Three motor leads, each 0.7 mm thick, run side by side along the underside of a quadcopter's arm and must be kept there, because propeller blades sweep about 7 mm below that face. The arm is a flat metal bar, 4.4 mm wide and 2 mm thick, with plain edges and no holes. The retainer goes on from below after the leads are soldered at both ends, without tools or glue, and it has to stay put under vibration and come off again for a motor change. Each craft has four arms with one retainer each, so 8,000 are needed a year.

A U-shaped clip snaps round the arm from below, so no lead has to be threaded. Its legs stand 4.2 mm apart, 0.2 mm less than the arm, and so press on the edges and stop it creeping along. Hooks reach 0.45 mm over the top face on each side as moulded, and at most 0.35 mm once the arm has pushed each leg out by 0.1 mm. Above them the mouth opens to 4.8 mm, which guides the arm in and gives a fingernail something to spread.

Under the arm the channel narrows to 3.5 mm. The two ledges this makes bear on the underside and keep a space 1.2 mm high for the leads, which need about 2.2 × 0.7 mm. The floor ends 2.1 mm below the arm, far above the blades.

Acetal is springy and slides well, which suits a snap. The section is the same along its 2.8 mm length, so it draws along the arm from a simple injection mould.

The part in build123d (millimetres):

```python
"""Wire clip. The arm runs along x; its underside lies at z = 13 (PLATE_Z) and its top face at z = 15 (PLATE_TOP)."""

import math
from build123d import *

PLATE_Z, PLATE_T = 13, 2
PLATE_TOP = PLATE_Z + PLATE_T
ARM_W = 4.4
CLIP_L = 2.8
CLIP_WALL = 0.9
CLIP_DROP = 2.1
CLIP_RISE = 1.2
CLIP_GRIP, CLIP_HOOK, CLIP_MOUTH = 0.1, 0.45, ARM_W + 0.4  # each leg presses on the arm with 2 N


def both_sides(corners, axis="y"):
    """Half an outline and its mirror image about that axis, or about the diagonal."""
    flip = {"y": lambda x, y: (-x, y), "x": lambda x, y: (x, -y), "diagonal": lambda x, y: (y, x)}[axis]
    return [*corners, *((*flip(x, y), r) for x, y, r in reversed(corners) if math.dist(flip(x, y), (x, y)) > 1e-6)]


def outline(corners):
    """A face bounded by corners (x, y, radius)."""
    points, edges, ends = [Vector(x, y) for x, y, _ in corners], [], []
    for k, (_, _, r) in enumerate(corners):
        here = points[k]
        back, on = (points[k - 1] - here).normalized(), (points[(k + 1) % len(points)] - here).normalized()
        half = math.acos(max(-1, min(1, back.dot(on)))) / 2
        ends.append((here + back * (r / math.tan(half)), here + on * (r / math.tan(half))))
        if r:
            edges.append(Edge.make_three_point_arc(ends[-1][0], here + (back + on).normalized() * (r / math.sin(half) - r), ends[-1][1]))
    edges += [Edge.make_line(a[1], b[0]) for a, b in zip(ends, ends[1:] + ends[:1]) if (a[1] - b[0]).length > 1e-5]
    face = Face(Wire(edges))
    return face if face.normal_at().Z > 0 else -face


leg, hook = ARM_W / 2 - CLIP_GRIP, ARM_W / 2 - CLIP_HOOK
out, low, high = leg + CLIP_WALL, PLATE_Z - CLIP_DROP, PLATE_TOP + CLIP_RISE
with BuildPart() as clip:
    with BuildSketch(Plane.YZ):
        add(outline(both_sides([(out, low, 0.8), (out, high, 0.3), (CLIP_MOUTH / 2, high, 0), (hook, PLATE_TOP + 0.25, 0), (hook, PLATE_TOP + 0.05, 0), (leg, PLATE_TOP + 0.05, 0),
                                (leg, PLATE_Z, 0), (hook, PLATE_Z, 0), (hook, low + CLIP_WALL, 0.5)])))
    extrude(amount=CLIP_L / 2, both=True)

result = clip.part
```
